A robot column stands on this plate, which M8 screws hold to a laboratory table that is drilled to suit; the footprint may be 330 x 300 mm. From the column's axis, with the arm toward -x, it takes the column's spine on six M6 screws from below (x 1, 35, 70; y ±48) and two 4 mm pins (x -14, y ±44), the one at -44 with a collar 6 mm across and 1 mm high; a front foot on two M5 from below (x -67, y ±25); four 4 mm pins for the column's shell (±78, ±78); and a socket panel on two M4 from above (x 107.2, y ±57). Pressed onto a shelf at full force, the arm can tip it backward with 1000 N m; it sweeps 29 mm above the table. We need 300 a year.

The plate has to lie flat on the table, pass 1000 N m into it and stay clear of an arm only 29 mm up. I mill it from 12 mm 6061 and anodise it; at 300 x 270 mm it keeps inside the footprint.

Screws from below are sunk: 6.4 mm for the M6 heads and 5.4 mm for the M5, so nothing touches the table. Each corner has two M8 holes, 10 and 32 mm from the edges, and a 4 mm pin hole. If the four front screws share the tipping load at about 280 mm from the rear edge, each takes 1000 / 0.28 / 4 = 890 N. Their heads are sunk 7 mm and stand 1 mm proud, well under the arm.

The holes for the column's six pins are reamed 0.02 mm under size for a press fit. A 6.4 mm recess, 1.3 mm deep, swallows the collar so that the spine sits flat. The M4 threads are blind.

The model, in CadQuery:

```python
"""Base plate."""

import cadquery as cq

PITCH = {2.5: 0.45, 3: 0.5, 4: 0.7, 5: 0.8, 6: 1}  # ISO 261, coarse
CORE = {2.5: 2.05, 3: 2.5, 4: 3.3, 5: 4.2, 6: 5}
CLEAR = {2.5: 2.9, 3: 3.4, 4: 4.5, 5: 5.5, 6: 6.6}  # ISO 273, medium
SINK_D = {2.5: 5, 3: 6.5, 4: 8, 5: 9.5, 6: 11}
PIN_PRESS = 0.02
SHEET = 1.52
BOARD_T = 1.6


def both(*values):
    return [side * value for value in values for side in (1, -1)]


BASE_L, BASE_W, BASE_T, BASE_R = 300, 270, 12, 8
ANCHOR_EDGE, ANCHOR_ALONG = 10, 32
ANCHOR_D, ANCHOR_SINK_D, ANCHOR_SINK, ANCHOR_PIN_D = 9, 14, 7, 4  # M8 table bolts
COLUMN_W = 170
FACE = COLUMN_W / 2
SHELL_PORT = 78
SHELL_PORTS = [(x, y) for x in both(SHELL_PORT) for y in both(SHELL_PORT)]
SHELL_PIN = (4, 16)
BOX_POST = 35
INLET_GAP = 0.4
INLET_BOLT = (-13, 57)
SPINE_BACK = 78
SPINE_PORTS = [(x, y) for x in (1, 35, 70) for y in both(48)]
SPINE_PIN = (4, 16)
SPINE_PIN_X = -14
DIAMOND_RECESS = (2.4, 1.3)
RAIL_Y = 44
FOOT_T = 33
FOOT_X = -FACE + SHEET
HEAD_SINK = {5: 5.4, 6: 6.4}
BOARD_POST = 6
BOX_X = SPINE_BACK + BOARD_POST + BOARD_T + BOX_POST  # inside of the rear box's back
CORNERS = [(sx, sy) for sx in (1, -1) for sy in (1, -1)]
ANCHORS = [
    (sx * (BASE_L / 2 - a), sy * (BASE_W / 2 - b))
    for sx, sy in CORNERS
    for a, b in ((ANCHOR_EDGE, ANCHOR_ALONG), (ANCHOR_ALONG, ANCHOR_EDGE))
]
ANCHOR_PINS = [(sx * (BASE_L / 2 - ANCHOR_EDGE), sy * (BASE_W / 2 - ANCHOR_EDGE)) for sx, sy in CORNERS]
SPINE_PINS = [(SPINE_PIN_X, y) for y in both(RAIL_Y)]
FOOT_FEET = [(FOOT_X + FOOT_T / 2, y) for y in both(25)]
INLET_BOLTS = [(BOX_X - INLET_GAP + INLET_BOLT[0], y) for y in both(INLET_BOLT[1])]

TOP = cq.Workplane("XY", origin=(0, 0, BASE_T))
BOTTOM = cq.Workplane(cq.Plane(origin=(0, 0, 0), xDir=(1, 0, 0), normal=(0, 0, -1)))

plate = (
    cq.Workplane("XY")
    .box(BASE_L, BASE_W, BASE_T, centered=(True, True, False))
    .edges("|Z")
    .fillet(BASE_R)
)

# from above: anchors, pins, the diamond pin's collar and the inlet's threads
plate = (
    plate.copyWorkplane(TOP)
    .pushPoints(ANCHORS)
    .cboreHole(ANCHOR_D, ANCHOR_SINK_D, ANCHOR_SINK)
    .pushPoints(ANCHOR_PINS)
    .hole(ANCHOR_PIN_D)
    .pushPoints(SHELL_PORTS)
    .hole(SHELL_PIN[0] - PIN_PRESS)
    .pushPoints(SPINE_PINS)
    .hole(SPINE_PIN[0] - PIN_PRESS)
    .pushPoints([(SPINE_PIN_X, -RAIL_Y)])
    .hole(SPINE_PIN[0] + DIAMOND_RECESS[0], DIAMOND_RECESS[1])
    .pushPoints(INLET_BOLTS)
    .hole(4, 8)
    .pushPoints(INLET_BOLTS)
    .hole(CORE[4], 8 + 2 * PITCH[4])
)

# from below: screws into the spine and the foot
plate = (
    plate.copyWorkplane(BOTTOM)
    .pushPoints(SPINE_PORTS)
    .cboreHole(CLEAR[6], SINK_D[6], HEAD_SINK[6])
    .pushPoints(FOOT_FEET)
    .cboreHole(CLEAR[5], SINK_D[5], HEAD_SINK[5])
)

result = plate
```
